- Terminal post on a circuit board. It takes 63 A from a flat copper link and passes it to the cable of a transformer tap.
- Datum: the middle of its foot, on the link's front face.
- Link and board, together 3.1 mm thick, have 3.4 mm holes at (0, ±5) for M3 x 8 screws from behind.
- The cable is 16 mm². Its lug, with a palm 11 mm wide, is bolted on the front by an M5 x 12 screw with a conical washer, and the cable leaves along y.
- The post must take that screw's tightening torque and the cable's pull without loading the solder at the link.
- The next switch's link, at another potential, begins at x = 7.5. Keep 2.9 mm from it.
- Air inside the case is some 10 K above a 40 °C room.
- 18,000 a year.

Tightening the lug tries to twist the post off the board. The two M3 screws, 10 mm apart, resist that by friction alone, for they have 0.2 mm of play all round in their 3.4 mm holes. Tightened with 0.5 N·m, each clamps with about 0.5 / (0.2 x 0.003) = 830 N. At a friction of 0.15 the pair holds 830 x 0.15 x 0.010 = 1.2 N·m, but the M5 screw is tightened with 2 N·m. The post alone is thus 0.8 N·m short, and the solder would take the rest. A 9 mm spanner must therefore hold the post by its sides while the lug is tightened. The solder then merely conducts.

The post is 9 mm wide, which leaves 3.0 mm to the next link, and 16 mm long, so that 1.5 mm of metal stands outside each M3 thread. The play of the M3 screws could bring the gap down to 2.8 mm, so a 3.0 mm strip is held between post and link until both are screwed and soldered. Its 18 mm height takes the M5 hole, 14.2 mm deep with its drill point, and leaves 3.8 mm below it. The M3 holes rise 10 mm beside it, with 1 mm between the threads. Where the threads overlap, about 110 mm² remain, 0.6 A/mm² at 63 A, so brass conducts well enough.

C360 saws, drills and taps cleanly. The pieces are cut from drawn 9 x 18 mm bar lying along the 16 mm length. Both contact faces are therefore the bar's own smooth faces and need no milling; only the ends are sawn. Tin keeps the contacts sound and takes the solder.

The model, in CadQuery:

```python
"""Tap pillar. Two screws through board and link take the lead's pull; a spanner on the sides takes the lug's torque, and the solder only conducts."""

from math import radians, tan
import cadquery as cq

PILLAR_W = 9
PILLAR_L = 16
PILLAR_H = 18
PILLAR_EDGE = 0.5
PILLAR_SCREWS = (-5, 5)
PITCH, THREAD_L = {3: 0.5, 4: 0.7, 5: 0.8, 8: 1.25}, {3: 8, 4: 10, 5: 11}  # ISO 261 coarse; length of blind threads


def drill_point(d, angle=140):
    return d / 2 / tan(radians(angle / 2))


def pilot_depth(d):
    """How deep the point of the tap drill goes under a blind thread."""
    return THREAD_L[d] + 3 * PITCH[d] + drill_point(d - PITCH[d])


def blind_thread(d):
    """A tapped hole below z = 0, with the run-out of its tap drill."""
    core, deep, floor = (d - PITCH[d]) / 2, THREAD_L[d], THREAD_L[d] + 3 * PITCH[d]
    return (
        cq.Workplane("XZ")
        .polyline([(0, 0), (d / 2, 0), (d / 2, -deep), (core, -deep), (core, -floor), (0, -pilot_depth(d))])
        .close()
        .revolve(360, (0, 0, 0), (0, 1, 0))
    )


m3, m5 = blind_thread(3), blind_thread(5)
pillar = (
    cq.Workplane("XY")
    .box(PILLAR_W, PILLAR_L, PILLAR_H, centered=(True, True, False))
    .edges("|Y")
    .fillet(PILLAR_EDGE)
)
for y in PILLAR_SCREWS:
    pillar = pillar.cut(m3.rotate((0, 0, 0), (1, 0, 0), 180).translate((0, y, 0)))
pillar = pillar.cut(m5.translate((0, 0, PILLAR_H)))

result = pillar
```
